A plate closes the back of a mains-fed panel controller, joins its socket shells to protective earth and lets out the heat of 4 W at 0 to 45 °C; 2,000 are needed a year. In millimetres from the case's axis, x to the right as seen from the controller's front and y up, it lies in a seat 83.7 square and 2 deep, stepped by 6 at the corners, with a dovetail 2.8 deep entering at left and right, 20.8 wide at the edge and 26.4 at its floor, and takes 2.2 screws at 50 × 76. Through it pass terminal headers filling x ±38.6 and y −28 to −19.4, a nine-way IEC 60807-3 socket centred at (18, 28.3) with fixings 25 apart, a round M10 socket with flats 9 across at (−16, 25) and a screwdriver for a trimmer at (−4, 30.7), and it carries an M4 earth stud at (29, 8).

The earth path settles the material: both socket shells can bear directly on bare metal. Aluminium 5052, 2 mm thick, fills the seat's depth. The plate is flat, so a laser cuts it whole, and only the stud's hole is reamed afterwards, to 4 mm.

Its outline follows the seat with 0.2 mm of play. One opening, 77.8 × 9.4 mm, takes all the terminal headers. The round socket's hole has flats 9.2 mm apart, which stop the socket from turning as its nut is tightened. The D-sub's opening is 20.5 × 11.4 mm, crossed by a 3.2 mm slot that also takes both fixings. A 3.5 mm hole admits the screwdriver.

Heat leaves by eleven upright slots, 24 × 2 mm, in the free field between the terminals and the sockets. At 5 mm pitch they leave webs of 3 mm, wider than the sheet is thick.

The model, in build123d:

```python
"""Rear plate: z = 0 is its outer face; the earth stud stands inward, from z = 2."""

from math import cos, radians, tan
from build123d import *

WALL, PLAY, DRAFT = 2, 0.2, 0.5
CASE, CASE_DEPTH, SHOULDER = 89, 75, 77
CHANNEL, CHANNEL_DEPTH = 8, 2.8
DOVETAIL = 45
SCREW_HOLE = 2.5
REAR_SCREWS = (50, 76)
VENT, VENT_PITCH, VENTS, VENTS_AT = (24, 2), 5, 11, (-8, 3)
PCB = 1.6
PITCH = 2.54
POWER_Y = -29.6
MEASURING_Y = 20.4
WAY = 5.08
TERMINAL_H = 8.6
MAINS_X = 31
MAINS_WAYS = 3
DSUB_X = 18
DSUB_AXIS = 6.3
DSUB_SCREWS = 25
DSUB_CUTOUT, DSUB_HOLE = (20.5, 11.4), 3.2  # for rear mounting
INLET_AT = (-16, 25)
TRIMMER_X = -4
TRIMMER_AXIS = 8.7
STUD_AT = (29, 8)
STUD_D = 4
EDGE = 0.3
THREAD = 10
THREAD_FLATS = 9


def channel_mouth(inset):
    """Half the channel's width at the case's side, with all faces moved in by inset."""
    return CHANNEL / 2 + inset * (tan(radians(DOVETAIL)) + 1 / cos(radians(DOVETAIL)))


def case_corners(z, inset):
    """The case's section at z, inset from its outside: a rebate at each corner, a dovetailed channel in each side."""
    inset -= z * tan(radians(DRAFT))
    side, shoulder, mouth = CASE / 2 - inset, SHOULDER / 2 - inset, channel_mouth(inset)
    quarter = [(side - CHANNEL_DEPTH, mouth + CHANNEL_DEPTH * tan(radians(DOVETAIL))), (side, mouth),
               (side, shoulder), (shoulder, shoulder), (shoulder, side)]
    half = quarter + [(-x, y) for x, y in reversed(quarter)]
    return half + [(-x, -y) for x, y in half]


def thread_section(play=0):  # the receptacle's thread: its two flats keep it from turning in the rear plate
    with BuildSketch() as section:
        Circle((THREAD + play) / 2)
        Rectangle(THREAD_FLATS + play, 2 * THREAD, mode=Mode.INTERSECT)
    return section.sketch


def row(x, y, count, pitch=PITCH):
    return [(x + (i - (count - 1) / 2) * pitch, y) for i in range(count)]


with BuildPart() as plate:
    with BuildSketch() as outline:
        Polygon(*case_corners(-CASE_DEPTH, WALL + PLAY), align=None)
        with Locations((0, POWER_Y + PCB + TERMINAL_H / 2)):
            Rectangle(2 * MAINS_X + MAINS_WAYS * WAY + 0.6, TERMINAL_H + 0.8, mode=Mode.SUBTRACT)
        with Locations((DSUB_X, MEASURING_Y + PCB + DSUB_AXIS)):
            Rectangle(*DSUB_CUTOUT, mode=Mode.SUBTRACT)
            Rectangle(DSUB_SCREWS + DSUB_HOLE, DSUB_HOLE, mode=Mode.SUBTRACT)
        fillet(outline.vertices(), EDGE)
        with GridLocations(*REAR_SCREWS, 2, 2):
            Circle(SCREW_HOLE / 2, mode=Mode.SUBTRACT)
        with Locations(INLET_AT):
            add(thread_section(PLAY), mode=Mode.SUBTRACT)
        with Locations((TRIMMER_X, MEASURING_Y + PCB + TRIMMER_AXIS)):  # in line with the trimmer's screw
            Circle(1.75, mode=Mode.SUBTRACT)
        with Locations(STUD_AT):
            Circle(STUD_D / 2, mode=Mode.SUBTRACT)
        with Locations(row(*VENTS_AT, VENTS, VENT_PITCH)):
            SlotOverall(*VENT, rotation=90, mode=Mode.SUBTRACT)
    extrude(amount=WALL)

result = plate.part
```
